This part joins a robot column to its bearing and reducer. Heights are from the top of the bearing's inner ring; x points to the arm.

- Inner ring: bore 55, eight M5 threads on a 65 mm circle.
- Reducer cup, below: face at −19, centre hole 20, six M6 screws on 30.
- Cable tube: 12 mm, on the axis. Its 5.5 and 3 mm leads run out to radius 70 under the lift, at 112.5°.
- Lift base at +18: M6 bolts at (−60, ±28) and (40, ±42), 4 mm pins at (6, ±46), a buffer's M4 stud at (40.5, 0).
- Column skin: 172 inside, from +18 up; M4 screws at +30, at 0°, ±60°, ±150°.
- Felt ring: 142 to 150 mm, top at +2.7, lightly squeezed.
- Fixed 6 mm stop pin: radius 81.5, top at +6, opposite the arm at mid-swing. Swing is ±175°.
- Load: 105 N·m of tilt, 36 N·m of torque.
- 60 a year.

Bearing, reducer and column must share one axis, so I make their seats in one turned piece of 6061.

A hub fits the ring's 55 mm bore and carries on down to the reducer's cup, where a 20 mm spigot centres it and six blind M6 threads take the torque. Above the ring the floor is 18 mm thick, and 15.5 mm further out. The M5 heads sink 5.4 mm into it, so the lift's base lies flat over them.

The underside at +2.5 squeezes the felt by 0.2 mm. A milled groove there, 7 mm wide and 4 mm deep, runs round the axis, over the stop pin. Its ends stop the swing, and 0.5 mm stays free over the pin.

The leads lie in a slot 10 mm wide and 10 mm deep, cut from the axis outward. A rim 6 mm thick and 22 mm high stands inside the skin and holds its M4 threads.

The model, in CadQuery:

```python
"""Turntable. z = 0 is the face under the lift's base, 18 mm above the top of the bearing's inner ring.
SLEW_Z, CUP_Z and FLOOR_Z count from a level 124 mm below the top of that ring."""

import math
import cadquery as cq

COLUMN_R = 88
SLEW_Z = 109
SLEW_H = 15
SLEW_BORE = 55
SLEW_PCDS = (65, 105)
SLEW_SINK_D = 9.5
SLEW_SINK = 5.4
CUP_Z = 105
CUP_PCD = 30
FLOOR_Z, TABLE_T, RIM_H, TABLE_SLOT = 142, 15.5, 22, 112.5
WAIST_SWING = 175
WAIST_STOP_R = 81.5
STOP_D = 6
STOP_GROOVE = 4
SHELL_T = 2
SHELL_SCREW_Z = 12
SHELL_LOW_SCREWS = (60, 150)
SPINE_DOWELS = [(6, -46), (6, 46)]
DOWEL_SEAT = 6.5
SOLE_SCREWS = [(x, side * y) for x, y in ((-60, 28), (40, 42)) for side in (-1, 1)]
BUFFER_X = 40.5
PITCH = {2: 0.4, 2.5: 0.45, 3: 0.5, 4: 0.7, 5: 0.8, 6: 1, 8: 1.25, 10: 1.5, 12: 1.75}
CLEAR = {2: 2.4, 2.5: 2.9, 3: 3.4, 4: 4.5, 5: 5.5, 6: 6.6, 8: 9, 12: 13}


def polar(r, angle, x=0, y=0):
    return (x + r * math.cos(math.radians(angle)), y + r * math.sin(math.radians(angle)))


def either_side(angles):
    return [side * angle for angle in angles for side in (-1, 1)]


def turned(profile):
    """A body of revolution about z from corners (r, z)."""
    return cq.Workplane("XZ").polyline(profile).close().revolve(360, (0, 0), (0, 1))


def slot(start, end, width, depth):
    """A cable slot down from z = 0, between two radii along TABLE_SLOT."""
    return (
        cq.Workplane("XY")
        .pushPoints([polar((start + end) / 2, TABLE_SLOT)])
        .slot2D(end - start + width, width, TABLE_SLOT)
        .extrude(-depth)
    )


def blind_tap(d, depth):
    """Thread Md, with the core drilled deeper."""
    r, core = d / 2, (d - PITCH[d]) / 2
    drilled = depth + 3 * PITCH[d]
    return turned([(0, 0), (r, 0), (r, -depth), (core, -depth), (core, -drilled), (0, -drilled - 0.6 * core)]).val()


def pin_hole(d, depth):
    """H7 with a drilled run-out."""
    r, core = d / 2, d / 2 - 0.1
    return turned([(0, 0), (r, 0), (r, -depth), (core, -depth), (core, -depth - 1), (0, -depth - 1 - 0.6 * core)]).val()


def stop_groove(r, swing, z):
    """A stop pin runs in it, and meets its end a degree past the controller's range."""
    start, end, half = 179 - swing, 181 + swing, (STOP_D + 1) / 2
    return (
        cq.Workplane("XY", origin=(0, 0, z))
        .moveTo(*polar(r - half, start))
        .threePointArc(polar(r - half, 180), polar(r - half, end))
        .threePointArc(polar(half, end + 90, *polar(r, end)), polar(r + half, end))
        .threePointArc(polar(r + half, 180), polar(r + half, start))
        .threePointArc(polar(half, start - 90, *polar(r, start)), polar(r - half, start))
        .close()
        .extrude(STOP_GROOVE)
    )


SLEW_TOP, HUB_LOW = SLEW_Z + SLEW_H - FLOOR_Z, CUP_Z - FLOOR_Z
TABLE_PROFILE = [(6.03, HUB_LOW - 3), (9.6, HUB_LOW - 3), (9.99, HUB_LOW - 2.6), (9.99, HUB_LOW), (22, HUB_LOW), (22, -30), (SLEW_BORE / 2 - 0.5, -30), (SLEW_BORE / 2, -29.5),
                 (SLEW_BORE / 2, SLEW_TOP), (38, SLEW_TOP), (38, -TABLE_T), (COLUMN_R - 0.5, -TABLE_T), (COLUMN_R, 0.5 - TABLE_T), (COLUMN_R, 0), (COLUMN_R - SHELL_T, 0),
                 (COLUMN_R - SHELL_T, RIM_H - 1), (COLUMN_R - SHELL_T - 1, RIM_H), (80, RIM_H), (80, 0), (6.03, 0)]


def make_turntable():
    top = cq.Workplane("XY")
    under_hub = cq.Workplane(cq.Plane(origin=(0, 0, HUB_LOW), xDir=(1, 0, 0), normal=(0, 0, -1)))
    buffer_tap = blind_tap(4, 8)
    dowel_hole = pin_hole(4, DOWEL_SEAT)
    cup_tap = blind_tap(6, 10.5)

    part = turned(TABLE_PROFILE)
    part = part.cut(slot(2, 70, 10, 10))  # cable way
    part = part.cut(slot(2, 9, 10, 20))
    part = part.copyWorkplane(top).pushPoints([(BUFFER_X, 0)]).cutEach(lambda loc: buffer_tap.moved(loc), True)
    part = part.copyWorkplane(top).pushPoints(SPINE_DOWELS).cutEach(lambda loc: dowel_hole.moved(loc), True)
    part = part.copyWorkplane(top).pushPoints(SOLE_SCREWS).hole(6)
    part = (
        part.copyWorkplane(top)
        .polarArray(SLEW_PCDS[0] / 2, 0, 360, 8)
        .cboreHole(CLEAR[5], SLEW_SINK_D, SLEW_SINK)
    )
    part = (
        part.copyWorkplane(under_hub)
        .polarArray(CUP_PCD / 2, 0, 360, 6)
        .cutEach(lambda loc: cup_tap.moved(loc), True)
    )
    part = part.cut(stop_groove(WAIST_STOP_R, WAIST_SWING, -TABLE_T))

    shell_tap = cq.Workplane("YZ", origin=(COLUMN_R - SHELL_T, 0, SHELL_SCREW_Z)).circle(4 / 2).extrude(-6.5)
    for angle in (0, *either_side(SHELL_LOW_SCREWS)):
        part = part.cut(shell_tap.rotate((0, 0, 0), (0, 0, 1), angle))
    return part


result = make_turntable()
```
